In a micro servo's gear train, this pinion runs on a fixed 1.24 mm hardened pin and drives a brass wheel of 35 teeth (module 0.3, 25° pressure angle, −0.6 shift) at 4.375:1, 6.41 mm away. From the pad it stands on, its own brass wheel must be fixed to it between 0 and 0.5 mm, the driven wheel spans 0.75 to 2.75 mm and can rise another 0.2 mm, and a fixed stop lies at 3.1 mm. At stall it passes 0.05 N·m, and unloaded it turns at about 1,000 rpm in grease. The shop can't cut teeth right beside a larger wheel; the need is 200,000 a year.

The ratio gives eight teeth, and they are small for their load: 0.05 N·m at a pitch radius of 1.19 mm is 42 N. Each one also works over four times as often as a tooth of the wheel it drives. That calls for steel, 42CrMo4 cut as sold at about 30 HRC, so no hardening can warp it afterwards.

A shift of +0.45 thickens the roots and leaves 0.34 mm of metal over the bore, against 0.20 mm unshifted. The outside would then be 3.27 mm, where the teeth run to a point, so it is cut back to 3.19 mm, which leaves each tip 0.08 mm wide.

Since teeth can't be cut beside a wheel, the pinion is a separate piece, hobbed from end to end. Its lowest 0.5 mm is turned down to 2.6 mm, and the stub teeth left there key into the wheel's socket.

The bore is 1.25 mm, with 0.01 mm of play on the pin. A length of 3.0 mm leaves 0.1 mm of end play.

The part in CadQuery (millimetres):

```python
"""Second pinion."""

import math
import cadquery as cq

WALL, PLATE = 1.05, 0.9  # of the servo's case: outer walls; plates over the motor and over the motor's own pinion
BASE = 0.3
LEAD_IN = 0.3


class Gear:
    def __init__(self, module, teeth, shift, outside, thinning):
        self.module = module
        self.teeth = teeth
        self.shift = shift
        self.outside = outside
        self.thinning = thinning


FAST_MODULE = 0.3
PRESSURE_ANGLE = 25.0
CLOSE_CUT = 0.005
FAST_PINION = Gear(FAST_MODULE, 8, 0.45, 3.19, CLOSE_CUT)
FACE_3 = 2.0
CUP_WEB = 0.5
FAST_STUB = 2.6
TOOTH_CHAMFER = 0.1
GEAR_BORE = 1.25
BORE_CHAMFER = 0.15
GEAR_GAP = 0.25
MOTOR_LONG = 15.0
MOTOR_BOSS_HIGH = 0.6
MOTOR_PINION_LONG = 1.3
PINION_SHIM = 0.1
SHAFT_ROOM = 0.35  # over the motor's own pinion, for the end play of the motor's rotor
BOARD_THICK = 0.8
SOLDER_ROOM = 1.0
POCKET_DEEP = 0.55
FLOOR = BASE + WALL
BOARD_Z = FLOOR - POCKET_DEEP + SOLDER_ROOM
DECK_UNDER = BOARD_Z + BOARD_THICK + MOTOR_LONG
THRUST_HIGH = 0.1
MOTOR_PINION_Z = DECK_UNDER + MOTOR_BOSS_HIGH + PINION_SHIM
HOOD_UNDER = MOTOR_PINION_Z + MOTOR_PINION_LONG + SHAFT_ROOM
GEAR_2_Z = HOOD_UNDER + PLATE + THRUST_HIGH
GEAR_3_Z = GEAR_2_Z + CUP_WEB + GEAR_GAP
GEAR_2_TOP = GEAR_3_Z + FACE_3 + GEAR_GAP


def polar(r, angle):
    return r * math.cos(angle), r * math.sin(angle)


def tooth_form(gear):
    """The root and base radii of an involute gear, and half the angle of a tooth as a function of the radius."""
    module, teeth, shift, thinning = gear.module, gear.teeth, gear.shift, gear.thinning
    alpha = math.radians(PRESSURE_ANGLE)
    base = module * teeth / 2 * math.cos(alpha)
    at_base = (math.pi / 2 + 2 * shift * math.tan(alpha) - thinning / module) / teeth + math.tan(alpha) - alpha

    def half(r):
        roll = math.acos(min(base / r, 1))
        return at_base - math.tan(roll) + roll

    return module * (teeth / 2 + shift - 1.25), base, half


def tooth_gaps(gear, start, end):
    """The gaps of an involute spur gear between two levels, with a tooth on +x."""
    root, base, half = tooth_form(gear)
    past, pitch = gear.outside / 2 + 0.02, 2 * math.pi / gear.teeth
    radii = [base + (past - base) * f for f in (0, 0.15, 0.4, 0.7, 1)]
    near = [polar(r, half(r)) for r in radii]
    far = [polar(r, pitch - half(r)) for r in reversed(radii)]
    gap = (
        cq.Workplane("XY", origin=(0, 0, start))
        .moveTo(*polar(root, half(root)))
        .lineTo(*near[0])
        .spline(near[1:], includeCurrent=True)
        .threePointArc(polar(past, pitch / 2), far[0])
        .spline(far[1:], includeCurrent=True)
        .lineTo(*polar(root, pitch - half(root)))
        .threePointArc(polar(root, pitch / 2), polar(root, half(root)))
        .close()
        .extrude(end - start)
        .val()
    )
    return cq.Workplane("XY").polarArray(0, 0, 360, gear.teeth).eachpoint(lambda loc: gap.moved(loc))


def pinion_profile(gear, long, stub_d, seat):
    """Radius and height round a pinion's blank, from the end that enters its wheel."""
    r, stub = gear.outside / 2, stub_d / 2
    return [(stub - LEAD_IN, 0), (stub, LEAD_IN), (stub, seat), (r, seat), (r, long - TOOTH_CHAMFER), (r - TOOTH_CHAMFER, long)]


def turned(profile, bore, lead):
    """A blank turned to a profile, with a bore chamfered at both ends."""
    r, bottom, top = bore / 2, profile[0][1], profile[-1][1]
    points = [(r, bottom + lead), (r + lead, bottom), *profile, (r + lead, top), (r, top - lead)]
    return cq.Workplane("XZ").polyline(points).close().revolve(360, (0, 0, 0), (0, 1, 0))


PINION_2_PROFILE = pinion_profile(FAST_PINION, GEAR_2_TOP - GEAR_2_Z, FAST_STUB, CUP_WEB)

result = turned(PINION_2_PROFILE, GEAR_BORE, BORE_CHAMFER).cut(
    tooth_gaps(FAST_PINION, 0, PINION_2_PROFILE[-1][1])
)
```
